Drive-end plate of a servo motor; it carries the motor on the machine and holds the front bearing. Depths are in mm behind the mounting face.

- Machine side: 95 mm spigot, at most 3 high; four 10 mm holes on a 115 circle, on the diagonals.
- Bearing 25 × 52 × 15, front face at 6.5, loaded with 715 N radially. A separate ring, 75 across, clamps it from the front with four M4 screws at radius 33 on the x and y axes. The ring's plate needs a clear face at 5.2.
- Motor body: joint face at 10.2, bore 89, M4 threads at (±44.5, ±26.3) and (±26.3, ±44.5), 3 mm dowel at (−14, 46) standing 3 forward. The M4 × 12 screws go in from the front, reach 8 into the body and stay below the mounting face; heads are 7 × 4. An O-ring 86 × 1.5, in a groove round the plate's rear spigot, seals against the bore.
- The winding begins at 22.9, or at 24.8 inside radius 30.5; three tabs at radius 40 to 42 reach forward to 19.3.
- 8,000 a year.

Many faces at different depths, made 8,000 times a year, suit a die casting in A380. The lathe then cuts spigots, joint faces and bearing seat.

The plate is 10.2 mm thick. Pockets 6.2 mm deep, open to the rim, leave 4 mm under each screw head and sink it 2.2 mm below the mounting face. They are 7.6 mm wide round the 7 mm heads.

The bearing sits in a hub 60 mm across, against a shoulder at 21.5 with a 45 mm opening. The hub ends at 24, clear of the winding. A web 3.3 to 3.8 mm thick joins it to the rim, and eight ribs behind the web stiffen it against the radial load. Four cored bosses give the ring's screws their thread. Small cores thin the ears round the mounting holes, so that they don't cast as solid lumps.

The part in CadQuery (millimetres):

```python
"""Front flange."""

import math
import cadquery as cq

SQUARE = 98.3
AXIS_H = SQUARE / 2
FLANGE_T, FLANGE_CORNER = 10.2, 6.5
BOLT_CIRCLE, BOLT_HOLE = 115, 10
PILOT_D, PILOT_H = 95, 2.7
STOCK = 0.5  # on the machined faces of the castings
LEAD_IN, CAST_R = 0.5, 0.6
FRONT_SEAT_D = 89
SCREW_OUT, SCREW_ACROSS = 44.5, 26.3
FRONT_SCREWS = [(i * a, j * b) for a, b in ((SCREW_OUT, SCREW_ACROSS), (SCREW_ACROSS, SCREW_OUT)) for i in (1, -1) for j in (1, -1)]
FRONT_DOWEL = (-14, 46)
DOWEL_HOLE = 3.2
DOWEL_ROOM = 3.5
SPIGOT_L, SPIGOT_PLAY, SPIGOT_BORE = 5, 0.06, 82
SEAL_GROOVE_W = 2
SEAL_GROOVE_DEPTH = 1.15
SEAL_GROOVE_FROM = 1.5
NOTCH_W, NOTCH_DEPTH, NOTCH_FROM = 7.6, 6.2, 17
FRONT_BEARING, FRONT_BEARING_AT = (25, 52, 15), 6.5  # 6205
FRONT_SHOULDER_AT = FRONT_BEARING_AT + FRONT_BEARING[2]
FRONT_HUB_D, FRONT_LIP_D, FRONT_LIP_T = 60, 45, 2.5
HUB_FACE_AT, WEB_TO, RECESS_D, WEB_RIB, RIB_AT, FRONT_BOSS_D = 5.2, 8.5, 90.4, 3, 14, 8.4
RETAINER_D = 75
RETAINER_SCREWS = [(i * 33, j * 33) for i, j in ((1, 0), (0, 1), (-1, 0), (0, -1))]


def lean(height, degrees):
    """How far a drafted wall leans over its height."""
    return height * math.tan(math.radians(degrees))


def polar(radius, degrees):
    return radius * math.cos(math.radians(degrees)), radius * math.sin(math.radians(degrees))


def round_corners(wire, corners):
    """The wire with a radius at the vertex nearest to each (x, y, radius)."""
    face = cq.Face.makeFromWires(wire)
    for x, y, radius in corners:
        corner = min(face.Vertices(), key=lambda v: (v.Center() - cq.Vector(x, y, 0)).Length)
        face = face.fillet2D(radius, [corner])
    return face.outerWire()


def section(*points):
    """A half section to revolve about Z, through points (radius, z) or (radius, z, corner radius)."""
    wire = cq.Wire.makePolygon([cq.Vector(p[0], p[1], 0) for p in points], close=True)
    sketch = cq.Sketch().face(round_corners(wire, [p for p in points if len(p) > 2]))
    return cq.Workplane("XZ").placeSketch(sketch)


def core_pin(d, depth, draft):
    """A die's pin with a rounded tip, from z = 0 upward."""
    return section((0, 0), (d / 2, 0), (d / 2 - lean(depth, draft), depth, CAST_R), (0, depth)).revolve()


def cast_boss(d, height):
    """A drafted boss with a rounded foot, from z = 0 upward."""
    foot = d / 2 + 0.3
    return section((0, -1), (foot + 1, -1), (foot + 1, 0), (foot, 0, CAST_R), (d / 2, height), (0, height)).revolve()


def placed(body, points, z):
    """Copies of the body at the points, at height z."""
    return cq.Workplane(origin=(0, 0, z)).pushPoints(points).eachpoint(lambda loc: body.val().moved(loc), True)


def screw_pocket(depth):
    """A pocket in the flange's rim: round about its screw, then along the pilot toward the middle of the side."""
    r, out = NOTCH_W / 2, AXIS_H + 4
    head = lambda degrees: (SCREW_OUT + polar(r, degrees)[0], SCREW_ACROSS + polar(r, degrees)[1])
    outline = (
        cq.Workplane()
        .moveTo(*head(90))
        .threePointArc(head(150), head(206))
        .lineTo(SCREW_OUT + 0.6, NOTCH_FROM)
        .lineTo(out, NOTCH_FROM)
        .lineTo(out, head(90)[1])
        .close()
        .val()
    )
    floor = round_corners(outline, [(SCREW_OUT + 0.6, NOTCH_FROM, 1.5)]).moved(cq.Location((0, 0, NOTCH_DEPTH)))
    mouth = floor.offset2D(lean(depth, 4), "intersection")[0].moved(cq.Location((0, 0, -depth)))
    return cq.Workplane(obj=cq.Solid.makeLoft([floor, mouth]))


def flange_casting():
    """The front flange as it leaves the die; the parting is the rear face of the plate."""
    front, nose, back = -STOCK, -PILOT_H - STOCK, FLANGE_T + STOCK
    spigot_end, hub_end, floor = back + SPIGOT_L, FRONT_SHOULDER_AT + FRONT_LIP_T, FRONT_SHOULDER_AT - STOCK
    pilot, spigot, hub, seat = PILOT_D / 2 + STOCK, FRONT_SEAT_D / 2 + STOCK, FRONT_HUB_D / 2, FRONT_BEARING[1] / 2 - 0.3
    web = HUB_FACE_AT - STOCK
    casting = (
        cq.Workplane(origin=(0, 0, back))
        .placeSketch(cq.Sketch().rect(SQUARE, SQUARE).vertices().fillet(FLANGE_CORNER))
        .extrude(front - back, taper=1.5)
        .cut(cq.Workplane(origin=(0, 0, front)).circle(spigot + 0.7).extrude(back - front))
    )
    casting = casting.union(
        section((seat, web), (RECESS_D / 2 - lean(web - nose, 3.6), web, 1), (RECESS_D / 2, nose),
                (pilot - 0.15, nose), (pilot, front, 0.5), (pilot + 0.7, front), (spigot + 1, back), (spigot, back, 0.5), (spigot - 0.2, spigot_end), (SPIGOT_BORE / 2, spigot_end),
                (SPIGOT_BORE / 2 - lean(spigot_end - WEB_TO, 4), WEB_TO, 1), (hub + lean(hub_end - WEB_TO, 2.5), WEB_TO, 1), (hub, hub_end, 1),
                (FRONT_LIP_D / 2 + 0.3, hub_end), (FRONT_LIP_D / 2, floor), (seat - lean(floor - web, 2.4), floor, 0.8)).revolve()
    )

    # ribs from the hub to the spigot, and cored bosses for the retainer's screws
    ribs = (
        cq.Workplane(origin=(0, 0, WEB_TO - 1))
        .polarArray((hub + SPIGOT_BORE / 2) / 2, 22.5, 360, 8)
        .rect(SPIGOT_BORE / 2 - hub + 2, WEB_RIB + 0.6)
        .extrude(RIB_AT - WEB_TO + 1, taper=4)
    )

    def joins_rib(edge):
        """Whether the edge is one where a rib meets the casting; the long edges on top of the ribs stay sharp."""
        c = edge.Center()
        off_rib = math.degrees(math.atan2(c.y, c.x)) % 45 - 22.5
        return (hub - 1 < math.hypot(c.x, c.y) < SPIGOT_BORE / 2 + 1 and abs(off_rib) < 4
                and edge.Length() < SPIGOT_BORE / 2 - hub - 1)

    casting = casting.union(ribs).edges().filter(joins_rib).fillet(CAST_R)
    casting = casting.union(placed(cast_boss(FRONT_BOSS_D, RIB_AT - WEB_TO), RETAINER_SCREWS, WEB_TO))
    casting = casting.cut(placed(core_pin(3.1, 8, 3.4), RETAINER_SCREWS, web))

    # pockets for the screw heads, which widen to the rim
    pocket = screw_pocket(NOTCH_DEPTH - nose)
    for angle in (0, 90, 180, 270):
        for tool in (pocket, pocket.mirror("XZ")):
            casting = casting.cut(tool.rotate((0, 0, 0), (0, 0, 1), angle))

    # cores that keep the ears from being solid lumps
    ears = [polar(pilot + 3.4, 45 + 90 * k + i * 8.5) for k in range(4) for i in (1, -1)]
    casting = casting.cut(placed(core_pin(5, NOTCH_DEPTH - front, 4), ears, front))
    return casting.cut(
        cq.Workplane(origin=(0, 0, front))
        .polarArray(BOLT_CIRCLE / 2, 45, 360, 4)
        .circle(BOLT_HOLE / 2 - 0.3)
        .extrude(back - front, taper=3)
    )


def spigot_stock(diameter, face, way):
    """What the lathe takes off a joint face and its spigot, with the O-ring groove; the spigot stands out from z = face toward way."""
    r, root = (diameter - SPIGOT_PLAY) / 2, diameter / 2 - SEAL_GROOVE_DEPTH
    steps = [(SQUARE, 0), (r, 0), (r, SEAL_GROOVE_FROM), (root, SEAL_GROOVE_FROM), (root, SEAL_GROOVE_FROM + SEAL_GROOVE_W), (r, SEAL_GROOVE_FROM + SEAL_GROOVE_W),
             (r, SPIGOT_L - LEAD_IN), (r - LEAD_IN, SPIGOT_L), (SPIGOT_BORE / 2 - 1, SPIGOT_L), (SPIGOT_BORE / 2 - 1, SPIGOT_L + 1), (SQUARE, SPIGOT_L + 1)]
    return section(*[(x, face + way * z) for x, z in steps]).revolve()


pilot, seat, pad = PILOT_D / 2, FRONT_BEARING[1] / 2, RETAINER_D / 2 + 1
flange = flange_casting().cut(spigot_stock(FRONT_SEAT_D, FLANGE_T, 1))
# mounting face, pilot, the face under the retainer, and the bearing's seat
flange = flange.cut(
    section((SQUARE, 0), (pilot, 0), (pilot, LEAD_IN - PILOT_H), (pilot - LEAD_IN, -PILOT_H), (pad, -PILOT_H), (pad, HUB_FACE_AT), (seat + LEAD_IN, HUB_FACE_AT),
            (seat, HUB_FACE_AT + LEAD_IN), (seat, FRONT_SHOULDER_AT), (0, FRONT_SHOULDER_AT), (0, -PILOT_H - 1), (SQUARE, -PILOT_H - 1)).revolve()
)
flange = flange.cut(cq.Workplane().pushPoints(RETAINER_SCREWS).circle(4 / 2).extrude(RIB_AT))
flange = (
    flange.copyWorkplane(cq.Workplane(origin=(0, 0, FLANGE_T)))
    .polarArray(BOLT_CIRCLE / 2, 45, 360, 4)
    .hole(BOLT_HOLE)
    .pushPoints(FRONT_SCREWS)
    .hole(4.5)
    .pushPoints([FRONT_DOWEL])
    .hole(DOWEL_HOLE, DOWEL_ROOM)
)

result = flange
```
